Design the plate that lies at each end of a magnet rotor and gives up metal when the rotor is balanced.

- The shaft's core seat is 25 mm long and 16.06 mm over its knurl; the core takes 21 mm of it.
- Four pegs, 1.2 mm wide and 0.25 high, stand out of the core's end at 10.5 mm radius, 90° apart.
- The magnets' ends lie between 11.9 and 14.9 mm radius and are bonded to the plate.
- The rotor turns in a 31 mm bore at up to 5,000 rpm.
- Correction needed: 2 g mm in each plane, by drilling.
- It must not short the magnets' flux.
- 200,000 a year.

Steel would bridge the magnets' ends, and aluminium gives a third of the correction for the same hole. Brass C260 is non-magnetic and heavy, and it stamps well.

The plate is 1.5 mm thick, so two of them fit in the 4 mm of seat that the core leaves. It is 28 mm across, so it backs most of each magnet's end and stays 1.5 mm clear of the bore.

A cut 1 mm deep with a flat-ended 3 mm drill at 12 mm radius removes 7.1 mm³, or 0.06 g: 0.72 g mm. Three cuts side by side correct about 2.1 g mm and leave 0.5 mm of floor. A common drill won't do: its 118° point is 0.9 mm long, so at that depth it removes only 2.8 mm³, and three cuts correct about 0.85 g mm.

The 16 mm bore presses onto the knurl. Four 1.5 mm holes take the core's pegs; without them the plate would stand 0.25 mm off. Bore and rim are cut in one stroke, so the plate adds little unbalance of its own.

The part in CadQuery (millimetres):

```python
"""Balance plate. Its holes take the pegs of the core's end sheet"""

import cadquery as cq

CORE_SEAT_D = 16
POLES = 8
BALANCE_D = 28
BALANCE_T = 1.5
ROTOR_INTERLOCK_R = 10.5
BALANCE_HOLE_D = 1.5
POLE_ANGLE = 360 / POLES

result = (
    cq.Workplane("XY")
    .circle(BALANCE_D / 2)
    .circle(CORE_SEAT_D / 2)
    .extrude(BALANCE_T)
    .cut(
        cq.Workplane("XY")
        .polarArray(ROTOR_INTERLOCK_R, POLE_ANGLE / 2, 360, 4)
        .circle(BALANCE_HOLE_D / 2)
        .extrude(BALANCE_T)
    )
)
```
